Three crankshafts in a robot's reducer are driven together by one central gear of 42 teeth, module 1.5, whose axis is 54 mm from each of theirs. The gear wanted here sits on the end of a crankshaft, on six straight splines 14 mm across the tips, 9.4 mm at the root and 3.015 mm wide, between a 15 mm shoulder and a clip 8 mm further on. It runs in grease at up to 1,530 rpm, reverses constantly and takes 500 N at the teeth at peak; any play adds to the robot's error, and all three cranks must stay in phase. That makes 1,200 gears a year.

The centre distance settles the teeth: 2 × 54 / 1.5 − 42 = 30, or 48 mm over the tips. The gear fills the 8 mm between shoulder and clip. Tooth bending is about 500 / (8 × 1.5 × 0.36) = 115 MPa, which is light for case-hardened 16MnCr5; the hard case is there for wear.

The spline slots are 3.000 mm wide, so the gear presses on with 0.015 mm of interference and has no play when the drive reverses. At peak the flanks bear about 30 MPa. The teeth are hobbed in phase with the broached slots. With 30 teeth and six splines, each step is exactly five teeth, so a gear can go on in any of six positions and the cranks still agree. Hardening can move the width of a slot by 0.01 to 0.02 mm, as much as the interference, so the slots are first broached 0.1 mm narrow, masked from the carburising and broached to 3.000 mm after hardening; the teeth are then ground in phase with them. Faces and teeth are ground after hardening, and the tips have 0.3 mm chamfers.

CAD program (FreeCAD, mm):

```python
"""J1 planet gear, drawn where it stands in the robot, whose foot is at z = 0.

The gear's axis is at x = 54, y = 0; its face at z = 178 meets the crankshaft's shoulder, and the one at z = 186 the clip.
"""

import math
import FreeCAD as App
import Part
from FreeCAD import Vector

MODULE = 1.5
SUN = 42
PLANET = 30
CRANK_CIRCLE = MODULE * (SUN + PLANET)
PLANET_Z = 64
PLANET_T = 8
SPLINE_D = 14
SPLINE_BORE = 11.6
SPLINE_W = 3
J1_Z = 114  # output face

Z_AXIS = Vector(0, 0, 1)
CHAMFER = 0.3
OVERCUT = 1  # of the cutting tools, past each face


def polar(r, degrees):
    return Vector(r * math.cos(math.radians(degrees)), r * math.sin(math.radians(degrees)), 0)


def prism(wire, start, end):
    face = Part.Face(wire)
    face.translate(Vector(0, 0, start))
    return face.extrude(Vector(0, 0, end - start))


def involute(r, base):
    angle = math.acos(min(base / r, 1))
    return math.degrees(math.tan(angle) - angle)


BACKLASH = 0.02  # of the module, on each wheel as ground: the spur stages add 0.3 minutes of arc at J1, and under 0.2 at J2 and J3


def tooth_flank(module, teeth, tip=1, backlash=BACKLASH):
    """Radius and half the tooth's angle at the root and at three points up the flank."""
    pitch = module * teeth / 2
    base, root, top = pitch * math.cos(math.radians(20)), pitch - 1.25 * module, pitch + module * tip
    half = math.degrees((math.pi / 2 - backlash) / teeth) + involute(pitch, base)
    low = max(base, root + 0.3 * module)
    flank = [(r, half - involute(r, base)) for r in (low, (low + top) / 2, top)]
    return [(root, flank[0][1] + math.degrees(0.18 * module / root)), *flank]


def tip_d(module, teeth):
    return module * (teeth + 2)


def tooth_gaps(module, teeth, z0, z1):
    """The gaps between involute teeth of 20 degrees; one tooth is centred on +x."""
    flank, step = tooth_flank(module, teeth, 1.1), 360 / teeth
    left, right = [polar(r, a) for r, a in flank], [polar(r, step - a) for r, a in flank]
    root = Part.makePolygon([right[1], right[0], left[0], left[1]])
    outside = Part.makePolygon([left[3], polar(flank[-1][0] + module, step / 2), right[3]])
    wire = Part.Wire([
        *root.Edges,
        Part.Arc(left[1], left[2], left[3]).toShape(),
        *outside.Edges,
        Part.Arc(right[3], right[2], right[1]).toShape(),
    ])
    gap = prism(wire, z0, z1)
    return [gap.rotated(Vector(0, 0, 0), Z_AXIS, k * step) for k in range(teeth)]


def spline(root, tip, width):
    """Six straight-sided splines."""
    low, high = (math.sqrt(d * d - width * width) / 2 for d in (root, tip))
    corners = [Vector(low, -width / 2, 0), Vector(high, -width / 2, 0), Vector(high, width / 2, 0), Vector(low, width / 2, 0)]
    return [App.Rotation(Z_AXIS, 60 * k).multVec(corner) for k in range(6) for corner in corners]


HUB_SPLINE = spline(SPLINE_BORE - 0.1, SPLINE_D + 1.1, SPLINE_W)


def make_planet():
    bore, tip = SPLINE_BORE / 2, tip_d(MODULE, PLANET) / 2
    profile = [
        Vector(bore, 0, 0),
        Vector(bore, 0, PLANET_T),
        Vector(tip - CHAMFER, 0, PLANET_T),
        Vector(tip, 0, PLANET_T - CHAMFER),
        Vector(tip, 0, CHAMFER),
        Vector(tip - CHAMFER, 0, 0),
    ]
    blank = Part.Face(Part.makePolygon(profile + profile[:1])).revolve(Vector(0, 0, 0), Z_AXIS, 360)
    # turn the blank's seam into a tooth gap and a spline, where it is cut away
    blank.rotate(Vector(0, 0, 0), Z_AXIS, 180 / PLANET)

    gaps = tooth_gaps(MODULE, PLANET, -OVERCUT, PLANET_T + OVERCUT)
    hub = prism(Part.makePolygon(HUB_SPLINE + HUB_SPLINE[:1]), -OVERCUT, PLANET_T + OVERCUT)
    return blank.cut(gaps).cut(hub).removeSplitter()


crank = 90  # degrees
planet = make_planet()
planet.Placement = App.Placement(Vector(CRANK_CIRCLE / 2, 0, J1_Z + PLANET_Z), App.Rotation(Z_AXIS, crank))

result = planet
Part.show(result)
```
